- Carries the thrust of a track's recoil spring into the hollow beam round it. The spring's axis is the datum.
- Beam: stainless steel 304. The walls' inner faces lie 65 mm to each side and the roof's inner face 71 mm above, with R6 inside corners. The walls reach 89 mm below.
- The spring's seat comes from the front. Its 83 mm flange bears on this part, and its spigot, 55.5 mm across and 15 mm long, must be centred by it and slide out for service.
- The flange's bearing face lies 21 mm ahead of the plate that closes the beam.
- Load: up to 12 kN rearward, spread round the flange.
- It works in water and sandy sludge.
- 120 a year.

The part has to turn a ring of thrust into shear along the beam's walls, so a flat plate across the beam does it. It is laser-cut from 15 mm 304, the beam's own steel, and welded in.

The plate is 129.6 mm wide, which leaves 0.2 mm a side to slip it between the walls. It stands 110 mm high, up to the roof, and 8 mm chamfers clear the beam's inside corners. A 56 mm hole centres the spigot with 0.5 mm of play.

The section through the hole decides the thickness. Taken as a beam held only at the walls, with 6 kN on each half ring, it bends with 6,000 × 43 = 258 N m. The 54 mm of height left beside the hole sees 127 MPa. A 10 mm plate would see about 287 MPa, over the yield of 304.

CAD program (build123d, mm):

```python
"""Beam bulkhead. X runs across the beam and Y up from the ground, with the spring's axis at X = 0, Y = 152 (AXLE_Z). Z points forward; the seat's flange bears on the face at Z = 15."""

from build123d import *

TRACK_OUT_R = 134
TREAD_H = 18
AXLE_Z = TRACK_OUT_R + TREAD_H
BEAM_Z1 = 228
BEAM_W = 140
BEAM_T = 5
BEAM_R = 6
BEAM_INSIDE = BEAM_W - 2 * BEAM_T
BULKHEAD_T = 15
BULKHEAD_Z0 = 113
BULKHEAD_HOLE = 56
CUT = Mode.SUBTRACT


def circles(d, spots):
    with Locations(*spots):
        Circle(d / 2, mode=CUT)


with BuildPart() as bulkhead:
    with BuildSketch() as plate:
        with Locations((0, BULKHEAD_Z0)):
            Rectangle(BEAM_INSIDE - 0.4, BEAM_Z1 - BEAM_T - BULKHEAD_Z0, align=(Align.CENTER, Align.MIN))
        chamfer(plate.vertices().group_by(Axis.Y)[-1], BEAM_R + 2)
        circles(BULKHEAD_HOLE, [(0, AXLE_Z)])
    extrude(amount=BULKHEAD_T)

result = bulkhead.part
```
